This lid closes the top of a slide's carriage, where a thin steel strip arches over two rollers and passes under two more, one at each end, in a clean room. With x across, y along from the middle and z up from the machine bed, two payload pads fill x 52 to 75 on each side between y ±64 and end at z 116, where a flat payload plate lies on them, and each has an inner lip, x 49.5 to 52 with its top at z 113, to back the lid's edge; beyond the pads, horns up to z 112 have outer faces at x ±73 with M5 threads at y ±87, z 100.5, and hold loose roller pins at y ±72 and ±112, z 98, that the lid must keep in. The horns reach y ±119 and the rollers y ±118, the strip may rise to z 109, and the fixed covers below end at z 91; 800 are made a year.

A thin shell with flat faces is a job for laser and press brake. 5052 sheet bends without cracking at an inner radius equal to its 1.5 mm thickness, and it anodises like the rest.

The top lies at z 115, 1 mm under the pads, so the payload plate never rests on it. Its sides are cut out round the pads with a 0.5 mm gap.

Four side tabs fold down flat against the horns. They take the screws, and they also cover all eight pin seats, so no pin needs a fastener. Two end flanges close the front and rear 3 mm beyond the rollers. Tabs and flanges end at z 93, 2 mm above the fixed covers, which leaves little room for dust to enter.

Below the bends the corners are left open by 0.2 mm each way, a slit of 0.28 mm, rather than welded. A weld would have to be ground and would show through the anodising.

The part in OpenSCAD (millimetres):

```openscad
// Carriage cover.

$fn = 96;
eps = 0.01;

PAD_X = 52;
PAD_L = 128;

// the carriage cover's sheet
SHEET_T = 1.5;
BEND_R = 1.5;

LID_W = 149;
LID_L = 245;
LID_TOP = 115;
LID_Z = 93;
LID_GAP = 0.5;
LID_RELIEF = 0.5;
LID_CORNER_GAP = 0.2;
LID_SCREW_Y = 87;
LID_SCREW_Z = 100.5;
LID_HOLE = 5.5;
HORN_X = LID_W / 2 - SHEET_T;

x = LID_W / 2;
y = LID_L / 2;
bend = BEND_R + SHEET_T;
top_x = x - bend - LID_RELIEF;
top_y = y - bend - LID_RELIEF;
pad_x = PAD_X - LID_GAP;
pad_y = PAD_L / 2 + LID_GAP;
skirt_h = LID_TOP - bend - LID_Z;

function arc(center, r, from, to, steps = $fn / 4) = [
    for (i = [0 : steps])
        let (a = from + (to - from) * i / steps)
        center + r * [cos(a), sin(a)]
];

// A flange of the carriage cover with its bend, from where the top is still flat.
module flange_section(outer, flat) {
    inner = outer - SHEET_T;
    under = LID_TOP - SHEET_T;
    center = [outer - bend, LID_TOP - bend];
    polygon(concat(
        [[flat - eps, LID_TOP]],
        arc(center, bend, 90, 0),
        [[outer, LID_Z], [inner, LID_Z]],
        arc(center, BEND_R, 0, 90),
        [[flat - eps, under]]
    ));
}

module top_sheet() {
    translate([0, 0, LID_TOP - SHEET_T])
        linear_extrude(SHEET_T)
            difference() {
                square([2 * top_x, 2 * top_y], center = true);
                for (side = [-1, 1])
                    translate([side * x, 0])
                        square([2 * (x - pad_x), 2 * pad_y], center = true);
            }
}

module end_flange() {
    rotate([90, 0, 90])
        linear_extrude(2 * top_x, center = true)
            flange_section(y, top_y);
    translate([-HORN_X + LID_CORNER_GAP, y - SHEET_T, LID_Z])
        cube([2 * (HORN_X - LID_CORNER_GAP), SHEET_T, skirt_h]);
}

module side_flange() {
    difference() {
        union() {
            translate([0, top_y, 0])
                rotate([90, 0, 0])
                    linear_extrude(top_y - pad_y)
                        flange_section(x, top_x);
            translate([HORN_X, pad_y, LID_Z])
                cube([SHEET_T, y - SHEET_T - LID_CORNER_GAP - pad_y, skirt_h]);
        }
        translate([HORN_X - eps, LID_SCREW_Y, LID_SCREW_Z])
            rotate([0, 90, 0])
                cylinder(d = LID_HOLE, h = SHEET_T + 2 * eps);
    }
}

union() {
    top_sheet();
    for (end = [0, 1])
        mirror([0, end, 0]) {
            end_flange();
            for (side = [0, 1])
                mirror([side, 0, 0])
                    side_flange();
        }
}
```
